- Closes the right side of a coater's cabinet and the strip of top next to its travel lane. It comes off with a key for service.
- Datum: cabinet centre, bench z = 0. The outer side face is at x = 292.5; the cabinet runs from z = 70 to 348.
- The end covers, 1.5 mm sheet, stop at y = ±320.5.
- M4 threads in the frame: at the side y = ±314, z = 79, 209 and 339; on top x = 245, y = ±314. The frame's faces lie 1.5 mm inside the cabinet's outline.
- A moving hood dips into the lane up to x = 233. Outside that, its foot passes at z = 350.5.
- The lane's bellows ends at x = 239, with its top at z = 342; the gap beside it should be covered.
- Load: a hand leaning on it. Solvent splashes.
- 230 V gear stands behind it. The panel's earth lead comes from the frame and ends in an M4 ring at the inside of the side, y = -110, z = 160.
- 60 a year.

Side and top strip can be one sheet with one bend, which leaves no seam along the upper edge where ink would run in. I cut it from 1.5 mm DC01, fold it, weld on a stud for its earth lead and powder coat it.

It is 640 mm long, half a millimetre short of each end cover, and 278 high. The top flange is 57.5 mm wide and ends at x = 235. That clears the hood by 2 mm and still laps 4 mm over the bellows. The flange also stiffens the upper edge, where people lean; the lower edge stays plain.

Six 4.5 mm holes at the side and two on top match the frame's threads. The hood's foot passes 2.5 mm above the flange.

A plain sheet would have no place for the earth lead, and through the coat its screws are no sure earth. So an M4 x 12 stud is welded to the inside of the side at y = -110, z = 160, before the panel is coated, and the coat is masked there. The lead's ring lies between two nuts on the stud, with a toothed washer under the outer one.

The model, in FreeCAD:

```python
"""Right panel. The origin is on its outer face at the lower edge, in the middle of its length: x = 292.5, y = 0, z = 70 in the cabinet."""

import math
import FreeCAD as App
import Part
from FreeCAD import Vector

LEFT = Vector(-1, 0, 0)
BACK = Vector(0, 1, 0)
DOWN = Vector(0, 0, -1)
WIDTH = 585
SKIRT_Z, RIM_Z = 70, 348  # lower and upper edge of the covers
SHEET, BEND_R = 1.5, 1.5
SEAM_Y, SEAM_GAP = 320.5, 0.5  # where the side panels meet the end covers
PANEL_SCREW_Y, PANEL_SCREW_Z = 314, (79, 209, 339)
RIM_SCREW_X = 245
LANE_X = 235
CLEARANCE = {4: 4.5}


def grid(xs, ys, zs):
    xs, ys, zs = (v if isinstance(v, (list, tuple)) else [v] for v in (xs, ys, zs))
    return [Vector(x, y, z) for x in xs for y in ys for z in zs]


def pair(middle, offset):
    return [middle - offset, middle + offset]


RIGHT_PANEL_BOLTS = grid(WIDTH / 2, pair(0, PANEL_SCREW_Y), PANEL_SCREW_Z)
RIM_BOLTS = grid(RIM_SCREW_X, pair(0, PANEL_SCREW_Y), RIM_Z)
RIGHT_PANEL_AT = Vector(WIDTH / 2, 0, SKIRT_Z)
EARTH_STUD_AT = Vector(WIDTH / 2 - SHEET, -110, 160)
EARTH_STUD = ((5.5, 0.8), (4, 12))  # weld stud M4 x 12, masked from the coat: flange and thread, across and long


def local(points, origin):
    return [p - origin for p in points]


def drill(shape, points, way, d, depth):
    return shape.cut([Part.makeCylinder(d / 2, depth, p, way) for p in points])


def bent(high, lip, y):
    """The section of the bent sheet: a wall with its outside at x = 0 and a lip at the top, towards -x."""
    outer = BEND_R + SHEET
    middle = Vector(-outer, y, high - outer)
    diagonal = Vector(math.sqrt(0.5), 0, math.sqrt(0.5))
    a = Vector(0, y, 0)
    b = Vector(0, y, high - outer)
    c = Vector(-outer, y, high)
    d = Vector(lip, y, high)
    e = Vector(lip, y, high - SHEET)
    f = Vector(-outer, y, high - SHEET)
    g = Vector(-SHEET, y, high - outer)
    h = Vector(-SHEET, y, 0)
    edges = [
        Part.LineSegment(a, b).toShape(),
        Part.Arc(b, middle + diagonal * outer, c).toShape(),
        Part.LineSegment(c, d).toShape(),
        Part.LineSegment(d, e).toShape(),
        Part.LineSegment(e, f).toShape(),
        Part.Arc(f, middle + diagonal * BEND_R, g).toShape(),
        Part.LineSegment(g, h).toShape(),
        Part.LineSegment(h, a).toShape(),
    ]
    return Part.Face(Part.Wire(edges))


high = RIM_Z - SKIRT_Z
half_length = SEAM_Y - SEAM_GAP
panel = bent(high, LANE_X - WIDTH / 2, -half_length).extrude(BACK * (2 * half_length))
panel = drill(panel, local(RIGHT_PANEL_BOLTS, RIGHT_PANEL_AT), LEFT, CLEARANCE[4], SHEET)
panel = drill(panel, local(RIM_BOLTS, RIGHT_PANEL_AT), DOWN, CLEARANCE[4], SHEET)
panel = panel.fuse([Part.makeCylinder(d / 2, length, EARTH_STUD_AT - RIGHT_PANEL_AT, LEFT) for d, length in EARTH_STUD])

result = panel
Part.show(result)
```
